Knees and elbows of a small robot use an earless servo that has to hang under the end of a limb. One mount should serve all four joints: 2,000 a year.

Datum: middle of the servo's case; x along its 39 mm length, y toward the limb, z along its 36 mm height.
- Case: 19 mm wide; its bottom is at z -18, where the long edges are rounded to a radius of 2 mm, with four 2 mm screws on 33 x 12 mm and an M3 hinge screw at x -10 or 10.
- Limb: a 1.5 mm sheet whose face is at y 12. Its screws are M2 x 3.5 and come from the limb's side, at z ±13. The knee uses x -8 and 0 (0 and 8 on the other leg), the elbow x -8 and 8.
- The next link's cheek sweeps past the bottom, 4.5 mm away.
- Stall torque: 0.85 N m about an axis parallel to z.

Between case and limb there are 2.5 mm, too little for nuts, so the limb's screws must find their thread in the mount itself. That asks for 2 mm sheet: an M2 screw gets five turns in it. 5052-H32 folds at this thickness and takes a tapped thread.

The mount is an angle with one fold. Its plate lies against the limb, and its flange goes under the case and takes the four screws. The flange has a hinge hole at both ends, so the servo fits either way round.

Six tapped holes, in columns at x -8, 0 and 8, cover both patterns; each joint uses four. The knee is the worse one: across 8 mm the stall torque pulls 850 / 8 = 106 N, or 53 N a screw.

A 3.5 mm screw through 1.5 mm of limb ends flush with the plate, and the remaining 0.5 mm gap keeps its tip off the case. A window in the middle saves mass.

CAD program (FreeCAD, mm):

```python
"""Servo seat. Holds a knee or elbow servo, and is tapped for the link's screws; origin in the middle of that servo's case"""

import math

import FreeCAD as App
import Part
from FreeCAD import Vector

HEAVY = 2.0  # this part's sheet: the servo's stall torque crosses its one fold
M2 = 2
CASE_CLEAR, PIVOT_CLEAR = 2.4, 3.4  # for the five screws that go into one servo's bottom
SERVO_L, SERVO_W, SERVO_H = 39, 19, 36
SERVO_MID = 10  # from the output's axis to the middle of the case
BOTTOM = -SERVO_H / 2
CASE_SCREWS = (33, 12)
HOLDER_NECK = 22
FLANGE_W = 17
FLANGE_WINDOW = (11, 9)
SEAT_WINDOW = (14, 18)
SEAT_SCREWS_X, SEAT_SCREWS_Z = (2, 10, 18), 13  # from the output's axis
SEAT_GAP = 0.5  # keeps the screws' tips off the servo's side
SEAT_BACK = SERVO_W / 2 + SEAT_GAP + HEAVY


def outline(corners):
    """A face through corners (x, y) or (x, y, radius)."""
    at, turns = [Vector(c[0], c[1], 0) for c in corners], []
    for k, corner in enumerate(corners):
        here, before, after = at[k], at[k - 1], at[(k + 1) % len(at)]
        radius = corner[2] if len(corner) > 2 else 0
        if not radius:
            turns.append((here,))
            continue
        back, on = (before - here).normalize(), (after - here).normalize()
        half = back.getAngle(on) / 2
        reach = radius / math.tan(half)
        inward = (back + on).normalize()
        turns.append((here + back * reach, here + inward * (radius * (1 / math.sin(half) - 1)), here + on * reach))
    edges = []
    for last, turn in zip([turns[-1], *turns], turns):
        edges.append(Part.LineSegment(last[-1], turn[0]).toShape())
        if len(turn) > 1:
            edges.append(Part.Arc(*turn).toShape())
    return Part.Face(Part.Wire(edges))


def mirrored(corners):
    """The corners of a right half, followed by those of the left."""
    return [*corners, *[(-c[0], *c[1:]) for c in reversed(corners) if c[0]]]


def panel(corners, windows=(), holes=()):
    """One flat of a sheet piece: its outline less windows (lists of corners) and holes (x, y, diameter)."""
    up = Vector(0, 0, HEAVY)
    cuts = [outline(window).extrude(up) for window in windows]
    cuts += [Part.makeCylinder(d / 2, HEAVY, Vector(x, y, 0)) for x, y, d in holes]
    flat = outline(corners).extrude(up)
    for cut in cuts:
        flat = flat.cut(cut)
    return flat


def oblong(x, y, wide, high, radius=0):
    return [(x + i * wide / 2, y + j * high / 2, radius) for i, j in ((-1, -1), (1, -1), (1, 1), (-1, 1))]


def four(wide, high):
    return [(i * wide / 2, j * high / 2) for i in (-1, 1) for j in (-1, 1)]


def fold(plane, start, end, angle=90, t=HEAVY):
    """Folds the edge start-end of a flat, whose metal lies on its left, toward the plane's z.
    Gives the bend and the next flat's plane: origin in the middle of the fold's far edge, y leading away."""
    a, b = plane.multVec(Vector(*start, 0)), plane.multVec(Vector(*end, 0))
    normal = plane.Rotation.multVec(Vector(0, 0, 1))
    back, middle = (a - b).normalize(), (a + b) * 0.5
    hinge = middle + normal * (2 * t)
    strip = Part.Face(Part.makePolygon([a, b, b + normal * t, a + normal * t, a]))
    bend = strip.revolve(hinge, back, angle)
    turn = App.Rotation(back, angle)
    z_dir = turn.multVec(normal)
    rotation = App.Rotation(back, z_dir.cross(back), z_dir, "ZXY")
    return bend, App.Placement(hinge + turn.multVec(middle - hinge), rotation)


def servo_flange(gap):
    """The flat that takes a servo's bottom, either way round: four case screws and the pivot. Its corners reach down beside the fold."""
    middle = SERVO_W / 2 + gap - HEAVY
    low, high = middle - FLANGE_W / 2, middle + FLANGE_W / 2
    holes = [*[(x, middle + y, CASE_CLEAR) for x, y in four(*CASE_SCREWS)], (-SERVO_MID, middle, PIVOT_CLEAR), (SERVO_MID, middle, PIVOT_CLEAR)]
    rim = mirrored([(HOLDER_NECK / 2, 0), (HOLDER_NECK / 2 + HEAVY, 0, 1), (CASE_SCREWS[0] / 2 - 1.5, low, 1), (SERVO_L / 2, low, 2.5), (SERVO_L / 2, high, 2.5)])
    return panel(rim, [oblong(0, middle + 1.5, *FLANGE_WINDOW, 2.5)], holes)


half, edge = HOLDER_NECK / 2, -BOTTOM - HEAVY
plane = App.Placement(Vector(0, SEAT_BACK, 0), App.Rotation(Vector(1, 0, 0), 90))
taps = [(x - SERVO_MID, hand * SEAT_SCREWS_Z, M2) for x in SEAT_SCREWS_X for hand in (-1, 1)]
plate = panel([(-half, -edge), (half, -edge), (half, edge, 2), (-half, edge, 2)], [oblong(0, 0.5, *SEAT_WINDOW, 3)], taps)
flange = servo_flange(SEAT_GAP)
bend, flange_plane = fold(plane, (-half, -edge), (half, -edge))

seat = plate.transformed(plane.toMatrix())
seat = seat.fuse(bend).fuse(flange.transformed(flange_plane.toMatrix()))

result = seat.removeSplitter()
Part.show(result)
```
